One part has to line up the two bearings of a small fan motor and carry its stator. z counts from the fan's outlet face.

- Bearings: 3 x 8 x 4 mm. The rear one, z = 2.5 to 6.5, is glued. The front one, z = 25 to 29, must slide.
- Preload: a coil spring, 7.3 ± 0.15 mm in diameter, stands from z = 19 to 25 and pushes the front outer ring with 3 N.
- In a shock the rotor may move down by no more than 0.4 mm.
- Stator: 10.1 mm bore, z = 15 to 27, glued on. Below it, a circuit board and an insulator with 11.2 mm bores.
- The plastic frame is moulded round the part from z = 2.5 to 9.
- The 3 mm shaft turns inside at 13,000 rpm.

Two go into each module, 200,000 a year.

Both bearings need true round seats on one axis, which a moulded bore would not hold as well as a turned one. I turn the tube from C360 brass bar, which cuts freely on an automatic lathe.

The seats are 8.02 mm, so the front bearing can slide and the rear one has room for glue. The rear seat ends in a shoulder at z = 6.5. The front seat goes down to z = 24.7, 0.3 mm below the bearing, and that shoulder stops the rotor in a shock.

Under it a 7.5 mm pocket takes the spring down to z = 19. At its largest the spring is 7.45 mm, so it stays free. Between pocket and rear seat the bore is 6.2 mm, which leaves a ledge for the spring and clears the shaft.

Outside, the tube is 11 mm up to z = 14.5 and 10 mm above, to fit the stator. The thinnest wall, at the front seat, is 1 mm.

The part in CadQuery (millimetres):

```python
"""Bearing tube."""

import cadquery as cq

BEARING_D = 8
BEARING_W = 4
SLIP, END_FLOAT = 0.01, 0.3  # the front bearing slides on its spring, until a shoulder stops it in a shock
TUBE_Z, TUBE_TOP, TUBE_D, NECK_Z, NECK_D, TUBE_BORE = 2.5, 29, 11, 14.5, 10, 6.2
SPRING_Z = 19
SPRING_D = 7.3
SPRING_PLAY = 0.2  # the coil, wound to EN 15800 grade 1, stays free in its pocket
FRONT_BEARING_Z = TUBE_TOP - BEARING_W
BEARING_SEAT_D = BEARING_D + 2 * SLIP
SPRING_POCKET_D = SPRING_D + SPRING_PLAY

seat, pocket, bore = BEARING_SEAT_D / 2, SPRING_POCKET_D / 2, TUBE_BORE / 2
rear, stop = TUBE_Z + BEARING_W, FRONT_BEARING_Z - END_FLOAT

result = (
    cq.Workplane("XZ")
    .polyline([(seat, TUBE_Z), (TUBE_D / 2, TUBE_Z), (TUBE_D / 2, NECK_Z), (NECK_D / 2, NECK_Z), (NECK_D / 2, TUBE_TOP), (seat, TUBE_TOP),
               (seat, stop), (pocket, stop), (pocket, SPRING_Z), (bore, SPRING_Z), (bore, rear), (seat, rear)])
    .close()
    .revolve(360, (0, 0, 0), (0, 1, 0))
)
```
